Under the front of a robotic mower there is a gap between the sealed case and the outer nose band. This part closes it and backs the band when the mower runs into something. Datum: rear axle's middle, x forward, y left, z up from the lawn, mm.

- Case: flat floor at z 79, with bosses for 3.9 mm screws from below at (190,122), (270,122), (339,76) and (334,-77).
- Nose band: at z 42 the inner faces of its side panels run at y -211 and 182. Its fins begin at about x 336 on the right and x 360 on the left; their backs keep just outside a half oval that starts from x 255 at y -195 and 166 and reaches x 419.7. All this leans inward by about 1 mm toward z 79.
- Castor: swivels about (345,0); its fork reaches 39 mm from that axis at z 76, its wheel 57 mm below z 64.
- Cutter: shield 194 across at (204,-86), moving 30 mm up and down.
- Left wheel: reaches x 103.
- Knock: 100 N from ahead.
- Wet grass and stones; 30,000 a year.

A knock of 100 N has to pass from the band into the case without a heavy part. I make a shallow tray, open downward: a 3.5 mm plate against the case's floor, with an outer wall down to z 42. Round the nose the wall follows the backs of the band's fins about 1 to 1.5 mm behind them, so the band bends a little and then finds support. Along the side panels the wall stands 17 mm inside the band: there it backs nothing, and a strip of the gap stays open from below. That misses the brief, which wants the gap closed. The wall must move out there to about 1 mm from the panels, which on the left is y 181 at z 42, and step in to the fins' backs where the fins begin; the webs grow with it. The cutter's side stays open altogether, as the shield moves there.

Webs 2.5 mm thick run from the plate to the wall, radially round the nose. They end 6 mm above the wall's foot. Seen from (255,0), none stands within 27° of straight ahead, where the castor's wheel swings, so a push on the middle of the nose bends the wall alone. With 100 N at its foot, 33.5 mm below the plate and spread over about 60 mm, that is 100 x 33.5 / (60 x 3.5² / 6) = 27 MPa, against some 70 MPa that PP-GF30 bears. It holds.

PP-GF30 is stiff enough, cheap and unharmed by wet grass. The openings for castor, cutter and wheel are cut by the two mould halves shutting on each other, and their edges lean by 3.5° so the halves do not scrape. No slide is needed. The castor's hole leaves about 6 mm round the fork. Four screws hold the part from below.

CAD program (CadQuery, mm):

```python
"""Underbody."""

import math
import cadquery as cq

WALL, THIN = 3.5, 2.5
SHUT_OFF = 3.5  # the lean of an edge along which the halves of a mould shut on each other
CUT_X = 204
BOW_X = 255  # where the straight sides turn into the nose
SKIRT = [(15, 215.4, 186.4, 442.5, 56), (105, 213.5, 184.5, 437, 65)]
FIN_DEPTH = 15
LID_PLAN = [(-99, -115, 58), (85, -115, 20), (150, -152, 25), (262, -152, 30), (386, -58, 30), (386, 58, 30), (290, 138, 40), (150, 138, 25), (100, 115, 20), (-99, 115, 58)]
CASE = (3.9, 3.1, 4.4, 8.5)
FLOOR_Z = 79
UNDERBODY_SCREWS, UNDERBODY_FOOT, UNDERBODY_REAR = [(190, 122), (270, 122), (339, 76), (334, -77)], 42, 125
SHIELD_R = 97
CASTOR_X = 345


def tan(degrees):
    return math.tan(math.radians(degrees))


def polar(r, degrees, x=0, y=0):
    return x + r * math.cos(math.radians(degrees)), y + r * math.sin(math.radians(degrees))


def oblong(x0, x1, y0, y1, r=0):
    return [(x0, y0, r), (x1, y0, r), (x1, y1, r), (x0, y1, r)]


def outline(corners, z=0, inset=0):
    """A closed wire through corners (x, y, radius), listed anticlockwise, moved inward by inset."""
    points, turns = [cq.Vector(x, y, z) for x, y, _ in corners], []
    for k, b in enumerate(points):
        u, v = (b - points[k - 1]).normalized(), (points[(k + 1) % len(points)] - b).normalized()
        nu, nv, way = cq.Vector(-u.y, u.x, 0), cq.Vector(-v.y, v.x, 0), math.copysign(1, u.cross(v).z)
        b = b + (nu + nv) * (inset / (1 + nu.dot(nv)))
        r = max(corners[k][2] - way * inset, 0.4) if corners[k][2] else 0
        start = b - u * (r * math.tan(u.getAngle(v) / 2))
        centre = start + nu * (way * r)
        turns.append((start, centre - (nu + nv).normalized() * (way * r), centre - nv * (way * r)) if r else (b,))
    edges = []
    for turn, after in zip(turns, turns[1:] + turns[:1]):
        edges += [cq.Edge.makeThreePointArc(*turn)] if len(turn) > 1 else []
        edges.append(cq.Edge.makeLine(turn[-1], after[0]))
    return cq.Wire.assembleEdges(edges)


def slab(corners, z0, z1, inset=0, draft=SHUT_OFF):
    """A prism that has the outline at z0 and narrows by its draft toward z1."""
    return cq.Solid.makeLoft([outline(corners, z0, inset), outline(corners, z1, inset + abs(z1 - z0) * tan(draft))], True)


def horseshoe(z, right, left, nose, rear):
    """The mower's plan at height z: straight sides and a nose of two quarter ovals."""
    bow = BOW_X + 0.57 * (nose - BOW_X)
    return (
        cq.Workplane("XY", origin=(0, 0, z))
        .bezier([(BOW_X, -right), (bow, -right), (nose, -0.59 * right), (nose, 0)])
        .bezier([(nose, 0), (nose, 0.59 * left), (bow, left), (BOW_X, left)])
        .lineTo(rear, left)
        .lineTo(rear, -right)
        .close()
        .val()
    )


def rib(a, b, thick, z0, z1, draft=0.5):
    """A drafted web from point a to point b of the plan, with its root at z0."""
    dx, dy = b[0] - a[0], b[1] - a[1]
    web = slab(oblong(0, math.hypot(dx, dy), -thick / 2, thick / 2), z0, z1, draft=draft)
    return web.moved(cq.Location(cq.Vector(*a, 0), cq.Vector(0, 0, 1), math.degrees(math.atan2(dy, dx))))


def underbody_form(inset, radius):
    """The underbody's bulk, with its upper edge rounded along the sides and the nose."""
    _, right, left, nose, _ = SKIRT[0]
    rows = [(UNDERBODY_FOOT - inset, FIN_DEPTH + 6.2 + inset, 3), (FLOOR_Z - inset, FIN_DEPTH + 7.1 + inset, 3.9)]
    form = cq.Solid.makeLoft([horseshoe(z, right - i, left - i, nose - i - more, UNDERBODY_REAR - 5 - inset) for z, i, more in rows], True)
    return cq.Workplane(obj=form).faces(">Z").edges("not <X").fillet(radius)


def underbody_window():
    """What the underbody leaves open under the case, and for castor, cutter and left wheel."""
    ahead, span = CUT_X + SHIELD_R + 9, (UNDERBODY_FOOT - 1, FLOOR_Z + 1)
    high = span[1] - span[0]
    return [slab(LID_PLAN, *span, 22.5),
            cq.Solid.makeCone(95 / 2, 95 / 2 - high * tan(SHUT_OFF), high, cq.Vector(CASTOR_X, 0, span[0]), cq.Vector(0, 0, 1)),
            slab([(60, -230, 0), (ahead, -230, 0), (ahead, 0, 0), (UNDERBODY_REAR, 0, 0), (UNDERBODY_REAR, 200, 0), (60, 200, 0)], *span)]


under, hub = FLOOR_Z - WALL, (BOW_X, 0)
webs = [rib((x, 132), (x, 200), THIN, under + 1, UNDERBODY_FOOT + 6) for x in range(UNDERBODY_REAR + 5, BOW_X - 10, 40)]
webs += [rib(polar(133, a, *hub), polar(230, a, *hub), THIN, under + 1, UNDERBODY_FOOT + 6) for a in (-56, -42, -27, 27, 42, 58, 75, 90)]
passages = cq.Workplane("XY", origin=(0, 0, under - 1)).pushPoints(UNDERBODY_SCREWS).circle(CASE[2] / 2).extrude(WALL + 2)

hollow = underbody_form(WALL, WALL / 2).cut(cq.Workplane("XY").newObject(webs))
underbody = (
    underbody_form(0, 1.5 * WALL)
    .cut(hollow)
    .cut(cq.Workplane("XY").newObject(underbody_window()))
    .cut(passages)
)

result = underbody
```
